A vertical slide on a robot's head needs its open front closed, to keep dust off rails and ball screw. The carriage wraps round this piece, so space is tight.

Heights are from the head's underside; the head is 263.5 tall. Two mounting blocks share one front face, the lower from 12 to 38 and the upper from 250 to 262. They have M4 threads 25 either side of centre at heights 25 and 256. A saddle moves behind, 1 mm back from that face, between heights 85 and 237. Its arms pass each side with their inner faces 38 from centre, and they join a plate 13 in front of the face. No load. It rides half a metre from the shoulder axis, so grams count. 120 a year.

The cover has 13 mm of depth and 76 of width between moving parts. I make it 10 thick and 74 wide, which leaves 3 mm in front and 1 at each side. Gaps that small call for a stiff, flat piece, so it is milled from 6061-T6 and black anodised.

Solid, it would weigh about 0.53 kg far out on the arm. A pocket 7 deep in the back, from height 40 to 248, takes out 66 × 208 × 7 mm³, or 0.26 kg. What stays is a 3 mm skin with a 4 mm rim at the sides, and full thickness where it is bolted. The pocket also widens the gap to the saddle from 1 mm to 8, except at the rims.

The four M4 heads are sunk 5 mm, below the surface, so the plate in front passes them freely.

The model, in CadQuery:

```python
"""Slide cover. x points forward, with the mounting blocks' front face at x = 174; z = 0 is the head's underside."""

import cadquery as cq

CLEAR = {3: 3.4, 4: 4.5, 5: 5.5, 6: 6.6, 8: 9}  # ISO 273, medium
HEAD_ROOM = {3: 6.5, 4: 8, 5: 9.5, 6: 11, 8: 15}  # counterbores for ISO 4762
SHEET = 1.5  # the head's sheet top, which lies on the upper block
SIDES = (-1, 1)

CHASSIS_X1 = 174
TOP_BLOCK_Z0 = 250
TOP_BLOCK_Z1 = 262
HEAD_H = TOP_BLOCK_Z1 + SHEET
SLIDE_FOOT_H = 38
SLIDE_COVER_HALF, SLIDE_COVER_T = 37, 10
SLIDE_COVER_SCREWS = [(s * 25, z) for s in SIDES for z in (25, 256)]

y, z0, z1 = SLIDE_COVER_HALF - 4, SLIDE_FOOT_H + 2, TOP_BLOCK_Z0 - 2
pocket = (
    cq.Workplane("YZ", origin=(CHASSIS_X1, 0, 0))
    .center(0, (z0 + z1) / 2)
    .rect(2 * y, z1 - z0)
    .extrude(SLIDE_COVER_T - 3)
    .edges("|X")
    .fillet(10)
)

cover = (
    cq.Workplane("XY", origin=(CHASSIS_X1, 0, 0))
    .box(SLIDE_COVER_T, 2 * SLIDE_COVER_HALF, HEAD_H, centered=(False, True, False))
    .cut(pocket)
    .copyWorkplane(cq.Workplane("YZ", origin=(CHASSIS_X1 + SLIDE_COVER_T, 0, 0)))
    .pushPoints(SLIDE_COVER_SCREWS)
    .cboreHole(CLEAR[4], HEAD_ROOM[4], 5, SLIDE_COVER_T)
)

result = cover
```
